- Covers the short edge of a cabinet's counter top, where children brush past. Two per cabinet, 600 a year.
- Datum: the middle of the top's end edge, which is 406 mm long. The top is 12 mm thick, but a rebate 6 mm high under this edge takes a tongue of the end wall; the tongue's outer face is flush with the edge.
- Its outer face lies 12 mm out from that edge, flush with the end wall below, and it rests on that wall.
- At both ends it meets a strip of the same width and height along the long edge, at 45 degrees. Those strips have their upper outer edge rounded to 2 mm, and the upper edge of their tips, along the cabinet's end, to 6 mm.
- The posts under the two corners are rounded to 3 mm in plan.
- Knocks from bags and chairs; wiped with a wet cloth.

Beech stands up to knocks on an exposed edge. The strip is sawn from 12 x 12 mm stock with the grain lengthwise, so it glues to the top along its long grain. Its mitres make it 406 mm long inside and 430 mm outside, and no end grain shows at the corners.

The upper outer edge is rounded to 6 mm, half the strip's height, because this is the edge that children walk into. This rounding keeps its full size out to the mitres, where it meets the 6 mm rounding on the tips of the long strips. In plan the corners follow the posts' 3 mm radius. The rounding is done on the router after the mitres are sawn, and the strip is varnished.

CAD program (CadQuery, mm):

```python
"""End lipping. The origin is at the middle of the top's end, level with the top's underside; +X points outward."""

import math

import cadquery as cq

DEPTH = 430
UPRIGHT_R = 3
TOP_T, LIPPING_W = 12, 12
NOSE_R = 6  # on the end lippings
length = DEPTH
edge_r = NOSE_R

tip, heel = length / 2, length / 2 - LIPPING_W

# The mitres run into the middle of the rounded upright corners
cx, cy = LIPPING_W - UPRIGHT_R, tip - UPRIGHT_R
end = UPRIGHT_R * math.cos(math.radians(45))
mid_x = UPRIGHT_R * math.cos(math.radians(22.5))
mid_y = UPRIGHT_R * math.sin(math.radians(22.5))

plan = (
    cq.Workplane("XY")
    .moveTo(0, -heel)
    .lineTo(cx + end, -cy - end)
    .threePointArc((cx + mid_x, -cy - mid_y), (LIPPING_W, -cy))
    .lineTo(LIPPING_W, cy)
    .threePointArc((cx + mid_x, cy + mid_y), (cx + end, cy + end))
    .lineTo(0, heel)
    .close()
    .extrude(TOP_T)
)

strip = (
    cq.Workplane("XY")
    .box(LIPPING_W, length, TOP_T, centered=(False, True, False))
    .edges(">X and >Z")
    .fillet(edge_r)
    .intersect(plan)
)

result = strip
```
